At the moving end of a vacuum interrupter, one ring has to join cap, bellows and stem guide, and centre the tube in its breaker. Zero is the cap's outer face, positive outward.

- Cap: 2 mm sheet with a 48 mm hole, flat out to 73 mm.
- Bellows: plain cuff, 48 mm bore, 2.5 mm long, starting at the cap's inner face.
- Breaker: centring ring for 72 mm.
- Guide: sleeve 44.9 mm across; flange 66 mm wide and 3.5 mm thick, seated at 6 mm. Under the flange two opposite keys, 3.94 mm wide and 2.5 mm high, reach 30 mm from the axis.
- Four M3 x 8 screws hold the guide, on a 58 mm circle at 45° to the keys. Their heads, 1.65 mm high, must lie below the outer face, where stem wear is read.
- The joints to cap and bellows are vacuum-tight, made near 800 °C.
- The stem inside carries 1,250 A, 50 Hz.
- 6,000 a year.

Because the ring encircles an alternating current, it is non-magnetic stainless 304L. It is turned from hollow bar, spigot and bore in one chucking so that bellows and guide share an axis, then milled, tapped and nickel plated for the braze.

One spigot, 47.8 mm across and 5 mm long, centres both cap and bellows: 2 mm in the sheet, 2.5 mm in the cuff, and a 0.5 mm chamfer. With the 45 mm bore its wall is 1.4 mm.

The body is 72 mm across and 12 mm long. A recess, 67 mm wide and 6 mm deep, sinks the guide's flange and leaves the screw heads 0.85 mm below the face. Two keyways, 4 mm wide and 3 mm deep, take the guide's torque with 0.06 mm of play.

The four screw holes run through to the cap's side. There each opens into a pocket, 4 mm wide and 1 mm deep, that keeps molten filler out of the thread.

CAD program (CadQuery, mm):

```python
"""Collar."""

import cadquery as cq

BRAZE = 0.2  # play of a brazed spigot, on its diameter
EDGE = 0.5  # usual chamfer
CAP_T = 2
BELLOWS_BORE = 48
CUFF_L = 2.5  # plain end of the bellows, lap brazed on a spigot of stem or collar
CUFF_SEAT_D, CUFF_SEAT_L = BELLOWS_BORE - BRAZE, CUFF_L + EDGE
COLLAR_D, COLLAR_L = 72, 12
COLLAR_SPIGOT = CAP_T + CUFF_SEAT_L
COLLAR_BORE, COLLAR_LEAD, RECESS_D, RECESS_DEPTH = 45, 1, 67, 6
KEY_W = 4
KEY_SPAN = 60
KEYWAY_DEPTH = 3
SCREWS = 4
SCREW_CIRCLE = 58
SCREW_D = 3
MOAT_D, MOAT_DEPTH = 4, 1

# spigot for the cap and the bellows' outer cuff
spigot = (
    cq.Workplane("XY")
    .circle(CUFF_SEAT_D / 2)
    .extrude(-COLLAR_SPIGOT)
    .faces("<Z")
    .edges()
    .chamfer(EDGE)
)

collar = (
    cq.Workplane("XY")
    .circle(COLLAR_D / 2)
    .extrude(COLLAR_L)
    .edges("%CIRCLE")
    .chamfer(EDGE)
    .union(spigot)
    .faces(">Z")
    .workplane(origin=(0, 0, COLLAR_L))
    .cboreHole(COLLAR_BORE, RECESS_D, RECESS_DEPTH)
    .edges(cq.selectors.RadiusNthSelector(0))
    .edges(">Z")
    .chamfer(COLLAR_LEAD)
)

keyways = (
    cq.Workplane("XY", origin=(0, 0, COLLAR_L - RECESS_DEPTH))
    .slot2D(KEY_SPAN + KEY_W, KEY_W)
    .extrude(-KEYWAY_DEPTH)
)

screw_holes = (
    cq.Workplane("XY")
    .polarArray(SCREW_CIRCLE / 2, 45, 360, SCREWS)
    .circle(SCREW_D / 2)
    .extrude(COLLAR_L)
)

# keeps the filler out of the thread
moats = (
    cq.Workplane("XY")
    .polarArray(SCREW_CIRCLE / 2, 45, 360, SCREWS)
    .circle(MOAT_D / 2)
    .extrude(MOAT_DEPTH)
)

result = collar.cut(keyways).cut(screw_holes).cut(moats)
```
